An upright shaft is wanted for the middle of a two-stage belt drive. The toothed pieces and bearings have a 10 mm bore. Everything is stacked from the bottom; count heights from the underside of the lowest piece:

- pinion 0 to 16, pulley 16 to 31, both driven by one 3 x 3 x 25 key;
- bearing 31 to 39, loose spacer to 65.5, bearing to 73.5;
- then a washer of 1.6 mm and an M8 nut, 6.8 high, which draw the stack together.

The pinion has no lower rim, so the shaft must keep its belt from running off; that belt's back is 20.7 mm across. A fixed floor lies at −3.

Belt pull peaks at 249 N at height 8 and 100 N the opposite way at 22.5, with 2.4 N m between pinion and pulley. Speed up to 1,680 rpm. Indoors, 600 a year.

The head does two jobs: it carries the stack and serves as the pinion's lower rim. At 22 mm across it stands past the belt's back. It is only 1.5 mm thick, because half of the 3 mm above the floor must stay free.

The worst bending is at the lower bearing. Even without the upper belt's relief it is 249 × 27 = 6.7 N m, or 68 MPa in a 10 mm shaft, which C45 bears easily.

The 10 mm length ends at 72.5, 1 mm below the upper bearing's top, so the nut clamps the bearings and not the shoulder. The M8 thread has a relief of 6.2 mm. For that and the thin head the nut gets only 6 N m, about 3.7 kN, and threadlocker. The keyseat is 1.8 mm deep and serves both toothed pieces. The shaft is turned against a tailstock, and the journal is ground.

CAD program (FreeCAD, mm):

```python
"""Idler shaft."""

import FreeCAD as App
import Part
from FreeCAD import Vector

IDLER_D = 10
IDLER_KEY = (3, 25, 1.8)  # DIN 6885 A: wide, long, and its depth in the shaft
IDLER_LOW = 364.5
IDLER_Z = 394
IDLER_H = 44
UP = Vector(0, 0, 1)


def turned(points):
    """Revolves an outline of (radius, height) about the upright axis."""
    corners = [Vector(r, 0, z) for r, z in points]
    half = Part.Face(Part.makePolygon(corners + corners[:1]))
    return half.revolve(Vector(0, 0, 0), UP, 360)


def keyseat(key, d, z):
    """In a shaft, on its +x side."""
    wide, long, seat = key
    x = d / 2 - seat
    r = wide / 2
    low, high = z - long / 2, z + long / 2
    a, b = Vector(x, -r, low + r), Vector(x, r, low + r)
    c, e = Vector(x, r, high - r), Vector(x, -r, high - r)
    slot = Part.Wire([
        Part.Arc(a, Vector(x, 0, low), b).toShape(),
        Part.LineSegment(b, c).toShape(),
        Part.Arc(c, Vector(x, 0, high), e).toShape(),
        Part.LineSegment(e, a).toShape(),
    ])
    return Part.Face(slot).extrude(Vector(wide, 0, 0))


KEY_Z = 15
IDLER_RIM = 22
IDLER_SHOULDER = IDLER_Z + IDLER_H - 1 - IDLER_LOW
IDLER_END = IDLER_SHOULDER + 12
IDLER_RELIEF = (6.2, 2.5)  # diameter and width


def idler_shaft_outline():
    """Its head is the pinion's lower rim; an M8 nut draws pulleys and bearings together. The nut takes threadlocker and 6 N m only, for the thin head and the thread's relief."""
    r = IDLER_D / 2 - 0.005
    relief_r = IDLER_RELIEF[0] / 2
    relief_top = IDLER_SHOULDER + IDLER_RELIEF[1]
    return [
        (0, -1.5),
        (IDLER_RIM / 2, -1.5),
        (IDLER_RIM / 2, 0),
        (r, 0),
        (r, IDLER_SHOULDER - 0.3),
        (r - 0.3, IDLER_SHOULDER),
        (relief_r, IDLER_SHOULDER),
        (relief_r, relief_top),
        (4, relief_top),
        (4, IDLER_END - 0.8),
        (3.2, IDLER_END),
        (0, IDLER_END),
    ]


part = turned(idler_shaft_outline())
result = part.cut(keyseat(IDLER_KEY, IDLER_D, KEY_Z))
Part.show(result)
```
